Four cameras and an inertial unit guide a drone, and must keep their angles to each other. Design their common mount; five a year.

Datum: the deck's underside, z = 0, on the centre line; y points to the rear.
- Deck: a tongue 26 mm wide and 3 mm thick, reaching forward to y = -2. M2.5 screws come down through it at x = ±8, y = 18. Two more pass up through mount and deck at x = ±4.5, y = 6.4, and pull about 300 N each in a crash.
- Cameras: bodies 20 x 20 x 9 mm, each with two M2 screws at opposite corners, 14.4 mm apart each way. The lens ends 23.5 mm beyond the body; its holder is 12 mm in diameter.
- Two look forward and 60° up, two forward and 60° down; each pair 50 mm apart.
- The upper lenses must end ahead of the nose's frame, at y = -27.2.
- Inertial unit: 26 x 16 mm, two M2.5 screws 21 mm apart, level.
- Width up to 74 mm.

Separate brackets would each bring their own error, so all five sensors share one block of 6061-T6, and the machine sets their angles.

The block is a roof, 70 x 45 mm, with both slopes at 30°. A camera on the front slope looks 60° up. One on the rear slope is turned over and looks 60° down, through a 12.5 mm hole for its lens holder. So two plane faces serve both pairs.

The upper cameras sit 16 mm down from the ridge, which puts their lens tips at y = -30, 3 mm ahead of the nose's frame. At 12 mm they would stay behind it and lose the view overhead.

A channel 28 mm wide is cut down the middle to a 4 mm floor. The deck's tongue lies in its rear and the inertial unit in its front, both on the same face. The camera threads are 4 mm deep and stay blind; the others go through.

The part in build123d (millimetres):

```python
"""Camera carrier. Two roofs: the cameras on the front slopes look up, those on the rear slopes look down through them.
The upper lenses reach out of the nose's mouth, ahead of its frame, and see past the zenith.
Here z = 0 is the block's underside; the deck's underside, the brief's datum, lies at z = 4."""

import math
from build123d import *

TUBE_HEIGHT = 144
SIDE = 385
APOTHEM = SIDE / (2 * math.sqrt(3))
M25_CLEAR = 2.7
SPRING_T = 1
SPRING_SPAN = 44
POST_T = 8
POST_SCREW_X = 4.5
POST_Y = SPRING_SPAN + (SPRING_T + POST_T) / 2
BASELINE = 50
CAMERA_TILT = 30
CAMERA_SCREWS, CAMERA_THREAD, CAMERA_DRILL = [(-7.2, -7.2), (7.2, 7.2)], 4, 4.8
CARRIER_Y, CARRIER_W, CARRIER_D, CARRIER_FLOOR, CARRIER_RIDGE, CARRIER_CHANNEL = -69, 70, 45, 4, 18, 28
FRONT_SEAT, REAR_SEAT = 16, 14  # down the slopes from the ridge
LENS_HOLE = 12.5
CARRIER_SCREWS = [(-8, -51), (8, -51)]
IMU_Y = -82
IMU_SCREW_X = 10.5
MIN_Z = (Align.CENTER, Align.CENTER, Align.MIN)
CRAFT = Pos(0, 0, TUBE_HEIGHT)
SIDES = [CRAFT * Rot(0, 0, a) * Pos(0, -APOTHEM) for a in (0, 120, 240)]  # the middles of the three tubes of the drone's triangular frame: front, right, left
POST_SCREWS = [tuple((side * Pos(x, POST_Y)).position)[:2] for side in SIDES for x in (-POST_SCREW_X, POST_SCREW_X)]
IMU_SCREWS = [(-IMU_SCREW_X, IMU_Y), (IMU_SCREW_X, IMU_Y)]
CARRIER_CLEAR = [(x, y - CARRIER_Y) for x, y in POST_SCREWS[:2]]
CARRIER_TAPPED = [(x, y - CARRIER_Y) for x, y in CARRIER_SCREWS + IMU_SCREWS]
FRONT_SLOPE = Pos(0, 0, CARRIER_RIDGE) * Rot(CAMERA_TILT, 0, 0)
REAR_SLOPE = Pos(0, 0, CARRIER_RIDGE) * Rot(-CAMERA_TILT, 0, 0)
UP_SEATS = [FRONT_SLOPE * Pos(x, -FRONT_SEAT) for x in (-BASELINE / 2, BASELINE / 2)]
DOWN_SEATS = [REAR_SLOPE * Pos(x, REAR_SEAT) for x in (-BASELINE / 2, BASELINE / 2)]

eave = CARRIER_RIDGE - CARRIER_D / 2 * math.tan(math.radians(CAMERA_TILT))
with BuildPart() as carrier:
    with BuildSketch(Plane.YZ):
        Polygon((-CARRIER_D / 2, 0), (CARRIER_D / 2, 0), (CARRIER_D / 2, eave), (0, CARRIER_RIDGE), (-CARRIER_D / 2, eave), align=None)
    extrude(amount=CARRIER_W / 2, both=True)
    with Locations((0, 0, CARRIER_FLOOR)):
        Box(CARRIER_CHANNEL, 2 * CARRIER_D, CARRIER_RIDGE, align=MIN_Z, mode=Mode.SUBTRACT)
    with Locations(*DOWN_SEATS):
        Hole(LENS_HOLE / 2)
    with Locations(*UP_SEATS, *DOWN_SEATS), Locations(*CAMERA_SCREWS):
        Hole(2 / 2, CAMERA_THREAD)
        Hole(1.6 / 2, CAMERA_DRILL)
    with Locations(*CARRIER_CLEAR):
        Hole(M25_CLEAR / 2)
    with Locations(*CARRIER_TAPPED):
        Hole(2.5 / 2)

result = carrier.part
```
